On a line marking robot, two cross bars that hold the spray masks hang from a 56 x 70 mm carriage, which slides 80 mm up and down a rail and is lifted by hand. The rail, 30 x 8 mm, lies in an open groove in the carriage's front face; what is screwed on there must close the groove, and a knob clamps the rail against it. From the middle of the carriage's front face, with four M4 screws at ±21.5 and ±25 mm and a riveted backing plate at ±52 and ±24, the bars' feet are 250 mm down and their end rivets 22 and 168 mm to the rear, at 222 and 240 mm down; the rail's two lower posts, 15 mm apart, pass from 39 to 119 mm below the middle. The frame leaves at least 76 mm to either side, obstacles push the front bar back with 300 N, and 400 are needed a year for wet paint and grass.

The bars need support at both ends, far below and behind the carriage, with the middle free for the spray. A channel does this in one piece: a wall on the carriage, which closes its groove, and a truss on each side. It is laser-cut and folded from 3 mm 5052-H32, then powder coated. At 144 mm wide, it clears the frame by at least 4 mm a side.

The push from the front lies in the trusses' own plane, where sheet is stiff. Three triangular windows in each leave struts and save weight.

The folds run only down to 121 mm below the carriage's middle. There each truss is about 130 mm deep; further down they grow too deep to fold against each other. The wall carries on to 171 mm and has a 30 mm slot, in which the rail's lower posts pass. Two folded tabs beside the rail are the grips.

CAD program (FreeCAD, mm):

```python
"""Cage. A channel: its wall ties the two trusses together from the top to below the rail. The tool is lifted by the two grips beside the rail.

Drawn where it sits on the robot: x to the robot's left, y to its rear, z up, from a point on the turf under the drive axle. The middle of the carriage's front face lies at (118, -85.1, 305)."""

import math
import FreeCAD as App
import Part
from FreeCAD import Vector


def grid(xs, ys):
    return [(x, y) for y in ys for x in xs]


EX = Vector(1, 0, 0)
EY = Vector(0, 1, 0)
EZ = Vector(0, 0, 1)
CLEAR = {2.5: 2.8, 3: 3.4, 4: 4.5, 5: 5.5, 6: 6.6, 8: 8.4, 12: 12.2}
PLATE = 3
RIVET_HOLE = 4.1
BULKHEAD_Y = -108
TOOL_X = 118
TOOL_Z = 305
TOOL_RANGE = (-20, 60)
RAIL_W = 30
RAIL_POST = 20
RAIL_PLAY = 0.2
CARRIAGE_H = 70
CAP_HEAD = 8.5
KEEPER_HOLES = grid((-21.5, 21.5), (-25, 25))
TOOL_CARRIAGE = Vector(TOOL_X, BULKHEAD_Y + PLATE + RAIL_POST - RAIL_PLAY / 2, TOOL_Z)
STOP_OFFSET = (CARRIAGE_H + CAP_HEAD) / 2
RAIL_HOLES = grid((-7.5, 7.5), (TOOL_RANGE[0] - STOP_OFFSET, TOOL_RANGE[1] + STOP_OFFSET))
CAGE_W = 144
CAGE_T = 3
CAGE_FRONT = -80
CAGE_REAR = 100
CAGE_Z = 55
BAR_H = 38
GRIP_X, GRIP_L, CAGE_FOLD_Z = (33, 61), 18, 184  # below the fold the trusses are deeper than the brake could close
CAGE_PLATE_RIVETS = grid((-52, 52), (-24, 24))
BAR_RIVETS = grid((CAGE_FRONT + 17, CAGE_REAR - 17), (CAGE_Z + 10, CAGE_Z + 28))


def outline(plane, corners):
    """A face through corners (x, y), or (x, y, radius) where one is rounded."""
    points = [plane.multVec(Vector(c[0], c[1], 0)) for c in corners]
    bends = []
    for i, point in enumerate(points):
        radius = corners[i][2] if len(corners[i]) == 3 else 0
        back = (points[i - 1] - point).normalize()
        ahead = (points[(i + 1) % len(points)] - point).normalize()
        angle = back.getAngle(ahead) / 2
        run = radius / math.tan(angle)
        inward = (back + ahead).normalize()
        middle = point + inward * (radius / math.sin(angle) - radius)
        bends.append((radius, point + back * run, middle, point + ahead * run))
    edges = []
    for i, (radius, first, middle, last) in enumerate(bends):
        edges.append(Part.LineSegment(bends[i - 1][3], first).toShape())
        if radius:
            edges.append(Part.Arc(first, middle, last).toShape())
    return Part.Face(Part.Wire(edges))


def plate(plane, corners, thickness):
    return outline(plane, corners).extrude(plane.Rotation.multVec(EZ) * thickness)


def oblong(x0, x1, y0, y1, radius=0):
    return [(x, y, radius) for x, y in ((x0, y0), (x1, y0), (x1, y1), (x0, y1))]


def mirrored(half):
    """A symmetric outline from its half on +x."""
    return [*half, *((-c[0], *c[1:]) for c in reversed(half))]


def fold(plane, a, b, thickness):
    """Bends the sheet square along its edge a to b, upward; the sheet lies left of that edge."""
    a, b = (plane.multVec(Vector(p[0], p[1], 0)) for p in (a, b))
    up = plane.Rotation.multVec(EZ)
    edge = Part.Face(Part.makePolygon([a, b, b + up * thickness, a + up * thickness, a]))
    return edge.revolve(a + up * (2 * thickness), a - b, 90)


def pierce(point, axis, diameter, reach=9):
    """A round hole along the axis, reach to either side of the point."""
    return Part.makeCylinder(diameter / 2, 2 * reach, point - axis * reach, axis)


# seen from the front bulkhead's rear: x to the robot's right, y upward
CAGE_WALL = App.Placement(TOOL_CARRIAGE - EY * CAGE_T, App.Rotation(-EX, EZ, EY))

setback = 2 * CAGE_T  # from the corner of the outer faces to where the bend begins
half, head, foot = CAGE_W / 2 - setback, CARRIAGE_H / 2, CAGE_FOLD_Z - TOOL_Z
start, top, sill = TOOL_CARRIAGE.y + CAGE_T, TOOL_Z + head, CAGE_Z + BAR_H
side = ((start, top, 0), (start + 30, top, 10), (CAGE_REAR, sill + 8, 12), (CAGE_REAR, CAGE_Z, 4), (start, CAGE_Z, 4))
windows = (((-66, 336), (-66, 236), (-6, 236)), ((-58, 218), (-58, 122), (-4, 218)), ((10, 212), (-54, 98), (84, 98)))
posts = RAIL_HOLES[0][1] - TOOL_RANGE[1] - 8

wall = plate(CAGE_WALL, mirrored([(half - 24, posts - 44, 8), (half, foot), (half, head)]), CAGE_T)
wall = wall.cut(plate(CAGE_WALL, oblong(-RAIL_W / 2, RAIL_W / 2, posts, -head, 3), CAGE_T))  # the rail's lower posts pass

# one grip and one truss, then their mirror images
grip_bend = fold(CAGE_WALL, (GRIP_X[1], head), (GRIP_X[0], head), CAGE_T)
grip_plane = App.Placement(Vector(TOOL_X - sum(GRIP_X) / 2, start, top + setback), App.Rotation(-EX, EY, -EZ))
grip_half = (GRIP_X[1] - GRIP_X[0]) / 2
grip = plate(grip_plane, mirrored([(grip_half, 0), (grip_half, GRIP_L, 6)]), CAGE_T)

truss_bend = fold(CAGE_WALL, (half, foot), (half, head), CAGE_T)
truss_plane = App.Placement(Vector(TOOL_X - CAGE_W / 2, 0, 0), App.Rotation(EY, EZ, EX))
truss = plate(truss_plane, side, CAGE_T)
for window in windows:
    truss = truss.cut(plate(truss_plane, [(y, z, 6) for y, z in window], CAGE_T))

flank = [grip_bend, grip, truss_bend, truss]
flank += [piece.mirror(TOOL_CARRIAGE, EX) for piece in flank]
part = wall.multiFuse(flank)

holes = [pierce(TOOL_CARRIAGE + Vector(x, 0, z), EY, CLEAR[4]) for x, z in KEEPER_HOLES]
holes += [pierce(TOOL_CARRIAGE + Vector(x, 0, z), EY, RIVET_HOLE) for x, z in CAGE_PLATE_RIVETS]
holes += [pierce(Vector(TOOL_X, y, z), EX, RIVET_HOLE, CAGE_W / 2 + 9) for y, z in BAR_RIVETS]

result = part.cut(holes).removeSplitter()
Part.show(result)
```
